- Output flange of a robot forearm's roll joint: it joins gear, bearing and forearm.
- Datum: the face toward the forearm; depths go down from it.
- Forearm: a recess 44.04 mm wide and 2 mm deep fits over the flange. Four M5 screws of class 12.9 come through it on a 30 mm circle, reaching about 10 mm deep.
- Bearing: inner ring 50 mm bore, from 10 to 18 mm deep. The forearm's rim clamps it from above through a shim and a ring of 50 mm bore. The shim is picked so that this stack ends 0.02 to 0.05 mm above 2 mm depth.
- Gear: a thin steel cup, boss 27 mm across, seated at 19 mm depth, with eight M4 screws on a 21 mm circle.
- A 9 mm cable tube is bonded in the middle and turns with the flange.
- Load: 70 Nm of torque and 100 Nm of tilt.
- Greased, inside a sealed housing.
- Yearly need: 60.

The tightening of the screws decides the material, not tilt. With 100 Nm about the edge of its 44 mm face, the farthest M5 screw pulls with up to 1.55 kN. Fully tightened, each pulls with about 12 kN, in threads cut close to other holes. Over 10 mm, such a thread strips at about 25 kN in 6061 and 40 kN in 7075, so 7075 gives a margin of three at little weight.

All fits are round and on one axis, so it is turned in two chuckings and drilled in a jig. A 43.96 mm pilot centres the forearm. Below it the 50 mm seat carries the bearing against a 55 mm shoulder at 18 mm depth. The step under the pilot lies 2.2 mm down, 0.2 mm clear of the forearm's rim, so that step can't take the clamping. The flange's end face could, as the floor of the forearm's recess meets it. The shim therefore sets the stack on the bearing 0.02 to 0.05 mm proud, and the screws clamp the bearing's ring first.

Underneath, a recess 1 mm deep centres the gear's boss. The M4 holes are set 22.5° from the M5 ones, which leaves about 2 mm of metal between their threads. The 9.04 mm bore leaves a thin film for bonding the tube.

The model, in CadQuery:

```python
"""Roll flange."""

import cadquery as cq

PITCH = {4: 0.7, 5: 0.8}
LEAD_IN = 0.5
BOSS, BOSS_THREAD = 27, 4  # its boss is ordered with the large bore
BOSS_THICK = 3
BOSS_RECESS = 1
BEARING_BORE, BEARING_WIDE = 50, 8
FRONT, SEAT = 10, 19  # how deep the bearing and the flexspline's boss lie
LAND = 55  # across the ring that the seal runs on
PILOT = 44
TUBE = 9
SEAT_RELIEF = 0.2  # where a second face would keep a flange from being clamped; the flange sealant fills it
NECK_START = 148
NECK_FACE = 150
BOSS_SCREW = 10
OUTPUT_THREAD = 5

pilot = PILOT / 2 - 0.02
step = NECK_FACE - NECK_START + SEAT_RELIEF
seat = BEARING_BORE / 2
rear = FRONT + BEARING_WIDE
land = LAND / 2
end = -SEAT - BOSS_RECESS
boss = BOSS / 2 + 0.02
tube = TUBE / 2 + 0.02

# The bearing's inner ring sits against its shoulder, and the flexspline in its recess.
flange = (
    cq.Workplane("XZ")
    .polyline([
        (tube, 0),
        (pilot - LEAD_IN, 0),
        (pilot, -LEAD_IN),
        (pilot, -step),
        (seat - LEAD_IN, -step),
        (seat, -step - LEAD_IN),
        (seat, -rear),
        (land, -rear),
        (land, end + 0.3),
        (land - 0.3, end),
        (boss, end),
        (boss, -SEAT),
        (tube + 0.3, -SEAT),
        (tube, -SEAT + 0.3),
    ])
    .close()
    .revolve(360, (0, 0, 0), (0, 1, 0))
)

# Each thread, and the tap drill's hole that runs on three pitches beyond it
boss_depth = BOSS_SCREW - BOSS_THICK + 1.5 * PITCH[BOSS_THREAD]
for diameter, depth in [
    (BOSS_THREAD, boss_depth),
    (BOSS_THREAD - PITCH[BOSS_THREAD], boss_depth + 3 * PITCH[BOSS_THREAD]),
]:
    flange = flange.cut(
        cq.Workplane("XY", origin=(0, 0, -SEAT))
        .polarArray(10.5, 22.5, 360, 8)
        .circle(diameter / 2)
        .extrude(depth)
    )

output_depth = 11.5
for diameter, depth in [
    (OUTPUT_THREAD, output_depth),
    (OUTPUT_THREAD - PITCH[OUTPUT_THREAD], output_depth + 3 * PITCH[OUTPUT_THREAD]),
]:
    flange = flange.cut(
        cq.Workplane("XY")
        .polarArray(15, 45, 360, 4)
        .circle(diameter / 2)
        .extrude(-depth)
    )

result = flange
```
